The first gear of a joint reducer sits on the servo's own shaft, with no bearing of its own. Distances are from the reducer's rear face, positive toward the arm.

- Motor: shaft 19 x 35 with a 6 mm key, starting at -43.5 and ending at -8.5.
- Motor plate: a lip seal for a 30 mm shaft, running at -12.5.
- Two gears, on opposite sides at 27.5 from the axis: 42 teeth, module 1, 20 degrees, shift 0.1, toothed from 56 to 61.5. Ratio 3.5:1.
- On the way in: 22 mm bores at 0 to 21 and 41 to 55, and between them discs with 23 mm holes that orbit by 0.9.
- The arm's face is at 65; nothing may reach it.

Torque is 5.9 N m at worst and speed up to 3,000 rpm. Fitters must be able to take it off the motor. 5,000 a year.

3.5:1 to 42 teeth means 12 here, few enough to be undercut, so I shift the profile by 0.43. The tips are then 14.8 across and pass the 22 mm bores. The teeth are 7.5 long, from 54.5 to 62, and cover the gears at both ends.

Behind them, a 10.2 mm neck gives the hob room; 5.9 N m twists it with only 28 MPa. A 16 mm shank leads back to a 30 mm hub from -2 to -38, with a bore 30 deep for the motor shaft. A groove at the bore's end lets the keyway slotting tool run out. Two M5 set screws, 135 degrees to either side of the key, lock the hub and come loose for repair.

It is turned from 16MnCr5 bar and hobbed. Teeth, shank and seal land are carburised. The last 15 mm of the hub stays soft, because the set screw threads are there. Bore and land are ground true to the teeth, since the motor shaft alone centres them between the gears.

CAD program (CadQuery, mm):

```python
"""Input pinion."""

from math import acos, cos, degrees, pi, radians, sin, tan
import cadquery as cq

LEAD_IN = 0.5
CENTRE_HOLE_D = 3.2
CENTRE_DRILL = 1.6
CENTRE_DEPTH = 3
PRESSURE_ANGLE = 20
MODULE = 1
BACKLASH = 0.03  # off each gear
PINION_TEETH = 12
PINION_SHIFT = 0.43
PINION_D = 14.8
PINION_TOP = 62
PINION_W = 7.5
PINION_NECK_D = 10.2
PINION_SHANK_D = 16
PINION_SHANK_TOP = 36
PINION_CONE_L = 4
PINION_HUB_D = 30
PINION_HUB_TOP = -2
PINION_HUB_L = 36
PINION_BOTTOM = PINION_HUB_TOP - PINION_HUB_L
PINION_FILLET = 1.5
MOTOR_BORE = 19
MOTOR_BORE_L = 30
MOTOR_DRILL = 18
MOTOR_BORE_END = PINION_BOTTOM + MOTOR_BORE_L
KEY_W = 6
KEY_TOP = 12.3
KEY_RELIEF_D = 26
KEY_RELIEF_W = 3
KEY_END = MOTOR_BORE_END - KEY_RELIEF_W
SET_SCREW_D = 5
SET_SCREW_Z = PINION_BOTTOM + 10
SET_SCREW_ANGLES = (135, 225)  # from the keyway


def polar(r, angle):
    return r * cos(radians(angle)), r * sin(radians(angle))


def revolved(points):
    """The solid whose half section goes through (radius, height) points."""
    return cq.Workplane("XZ").polyline(points).close().revolve(360, (0, 0, 0), (0, 1, 0))


def drilled(d, depth, point_angle=140):
    """A blind hole with the drill's point, going up from the origin."""
    return revolved([(0, 0), (d / 2, 0), (d / 2, depth), (0, depth + d / 2 / tan(radians(point_angle / 2)))])


def centre_hole():
    """A 60 degree centre, going up from the origin."""
    cone_l = (CENTRE_HOLE_D - CENTRE_DRILL) / 2 / tan(radians(30))
    return revolved([
        (0, 0), (CENTRE_HOLE_D / 2, 0), (CENTRE_DRILL / 2, cone_l), (CENTRE_DRILL / 2, CENTRE_DEPTH),
        (0, CENTRE_DEPTH + CENTRE_DRILL / 2 / tan(radians(118 / 2)))])


def half_tooth(r, module, teeth, shift, backlash):
    """Half the angle that an involute tooth covers at radius r."""
    alpha = radians(PRESSURE_ANGLE)
    base_r = module * teeth / 2 * cos(alpha)
    roll = acos(min(base_r / r, 1))
    thickness = module * (pi / 2 + 2 * shift * tan(alpha)) - backlash
    return degrees(thickness / (module * teeth) + tan(alpha) - alpha - tan(roll) + roll)


def toothed(workplane, module, teeth, shift, tip_d, backlash):
    """An involute outline with a tooth on +X."""
    root_r = module * (teeth / 2 + shift - 1.25)
    start_r = module * teeth / 2 * cos(radians(PRESSURE_ANGLE))
    radii = [start_r + (tip_d / 2 - start_r) * (k / 5) ** 1.5 for k in range(6)]
    flank = [(r, half_tooth(r, module, teeth, shift, backlash)) for r in radii]
    pitch, foot, tip = 360 / teeth, flank[0][1], flank[-1][1]
    outline = workplane.moveTo(*polar(root_r, -foot))
    for k in range(teeth):
        middle = k * pitch
        outline = (
            outline
            .lineTo(*polar(start_r, middle - foot))
            .spline([polar(r, middle - angle) for r, angle in flank[1:]], includeCurrent=True)
            .threePointArc(polar(tip_d / 2, middle), polar(tip_d / 2, middle + tip))
            .spline([polar(r, middle + angle) for r, angle in flank[-2::-1]], includeCurrent=True)
            .lineTo(*polar(root_r, middle + foot))
            .threePointArc(polar(root_r, middle + pitch / 2), polar(root_r, middle + pitch - foot))
        )
    return outline.close()


hub, shank, neck, tip, bore, relief = (d / 2 for d in (PINION_HUB_D, PINION_SHANK_D, PINION_NECK_D, PINION_D, MOTOR_BORE, KEY_RELIEF_D))
teeth_from = PINION_TOP - PINION_W
pinion = revolved([
    (bore + LEAD_IN, PINION_BOTTOM), (hub - LEAD_IN, PINION_BOTTOM), (hub, PINION_BOTTOM + LEAD_IN),
    (hub, PINION_HUB_TOP - 4 * LEAD_IN), (hub - 2 * LEAD_IN, PINION_HUB_TOP), (shank, PINION_HUB_TOP), (shank, PINION_SHANK_TOP),
    (neck, PINION_SHANK_TOP + PINION_CONE_L), (neck, teeth_from - PINION_CONE_L), (tip, teeth_from), (tip, PINION_TOP - LEAD_IN), (tip - LEAD_IN, PINION_TOP),
    (0, PINION_TOP), (0, MOTOR_BORE_END), (relief, MOTOR_BORE_END), (relief, KEY_END), (bore, KEY_END), (bore, PINION_BOTTOM + LEAD_IN)])
pinion = (
    pinion.edges("%CIRCLE")
    .filter(lambda e: abs(e.Center().z - PINION_HUB_TOP) < 0.01 and abs(e.radius() - shank) < 0.01)
    .fillet(PINION_FILLET)
)

teeth_plane = cq.Workplane("XY", origin=(0, 0, teeth_from - PINION_CONE_L))
gear = toothed(teeth_plane, MODULE, PINION_TEETH, PINION_SHIFT, PINION_D + 0.1, BACKLASH).extrude(PINION_W + PINION_CONE_L)
gaps = (
    cq.Workplane("XY", origin=(0, 0, teeth_from - PINION_CONE_L))
    .circle(PINION_D)
    .extrude(PINION_W + PINION_CONE_L)
    .cut(gear)
)
pinion = pinion.cut(gaps)

pinion = pinion.cut(drilled(MOTOR_DRILL, MOTOR_BORE_L).translate((0, 0, PINION_BOTTOM)))
keyway = (
    cq.Workplane("XY", origin=(0, 0, PINION_BOTTOM))
    .box(KEY_TOP, KEY_W, KEY_END - PINION_BOTTOM, centered=(False, True, False))
)
pinion = pinion.cut(keyway)

set_screw = cq.Workplane("YZ", origin=(0, 0, SET_SCREW_Z)).circle(SET_SCREW_D / 2).extrude(PINION_HUB_D)
for angle in SET_SCREW_ANGLES:
    pinion = pinion.cut(set_screw.rotate((0, 0, 0), (0, 0, 1), angle))

pinion = pinion.cut(centre_hole().rotate((0, 0, 0), (1, 0, 0), 180).translate((0, 0, PINION_TOP)))

result = pinion
```
